A pallet truck runs on load rollers that wear out and are changed on the truck, from below, with hand tools. Design the axle of one roller.

- The roller turns on two ball bearings of 20 mm bore and 14 mm width, centred 28 mm each side of the middle. Their inner rings stand still.
- Two side plates carry the axle in Ø20 bores. Their inner faces are 72 mm apart and each is 9.5 mm thick.
- Each plate is drilled Ø4 from edge to edge, through the axle's centre, at half its thickness.
- Load: 3.2 kN, with shocks from floor joints of perhaps twice that.
- The axle has to slide out sideways past parts that lie close to the plates, so nothing may stand out.
- 1,200 a year.

Nothing turns on this axle, so it needs strength but no hard skin. I turn it from 42CrMo4 in its tempered state and leave it at that.

It is a plain bar, 91 mm long, flush with the plates. With no head or groove it slides out to either side. The diameter is 19.98, a sliding fit in the bearings; since their inner rings stand still under a load that keeps its direction, they need no press fit.

Half the load acts 12.8 mm from the middle of each plate. With shocks that is 3.2 kN x 12.8 = 41 N m, or 52 MPa.

A Ø4 cross hole at 40.8 mm each side of the middle lines up with the plates' drilling. One spring pin through each stops the axle from turning and sliding, and a hammer and punch drive it out. The holes lie inside the plates, outboard of the highest bending. A Ø3 hole in one end lets a punch turn the axle until they line up.

CAD program (build123d, mm):

```python
"""Roller axle."""

import math
from build123d import *

def polar(radius, angle, centre=(0, 0)):
    return (centre[0] + radius * math.cos(math.radians(angle)), centre[1] + radius * math.sin(math.radians(angle)))


def bearing(a, b):
    return math.degrees(math.atan2(b[1] - a[1], b[0] - a[0]))


T10 = 9.53
LEAD = 0.5
SIDES = (1, -1)  # right, left
PIN_D = 20
ROLLER_W = 70
SHIM = (20.1, 28, 1)  # DIN 988
BOGIE_X = ROLLER_W / 2 + SHIM[2]
CLOCK_HOLE, CLOCK_AT = (3, 4), (0, 6)  # a punch in this hole turns a pin or an axle into line
SPRING_PIN_D = 4
AXLE_SEAT = 9.99
AXLE_SECTION = [(0, -BOGIE_X - T10), (AXLE_SEAT, -BOGIE_X - T10, LEAD), (AXLE_SEAT, BOGIE_X + T10, LEAD), (0, BOGIE_X + T10)]
DOWN = (Align.CENTER, Align.CENTER, Align.MAX)


def chamfered(points):
    """The corners (r, z) or (r, z, chamfer) of a turned section as plain points."""
    plain = []
    for before, point, after in zip(points[-1:] + points, points, points[1:] + points[:1]):
        plain += [polar(point[2], bearing(point, other), point) for other in (before, after)] if len(point) > 2 else [point]
    return plain


def lathe_section(points):
    return Plane.XZ * Face(Wire.make_polygon(chamfered(points)))


def hole(d, depth):
    Cylinder(d / 2, depth, align=DOWN, mode=Mode.SUBTRACT)


def radial(radius, direction, z=0):
    """Beside the z axis, with z pointing away from it."""
    return Pos(*polar(radius, direction), z) * Rot(0, 0, direction) * Rot(0, 90, 0)


AXLE_CROSS_HOLES = [radial(AXLE_SEAT, 0, side * (BOGIE_X + T10 / 2)) for side in SIDES]

with BuildPart() as axle:
    revolve(lathe_section(AXLE_SECTION), Axis.Z)
    with Locations(*AXLE_CROSS_HOLES):
        hole(SPRING_PIN_D, PIN_D)
    with Locations((*CLOCK_AT, BOGIE_X + T10)):
        hole(*CLOCK_HOLE)

result = axle.part
```
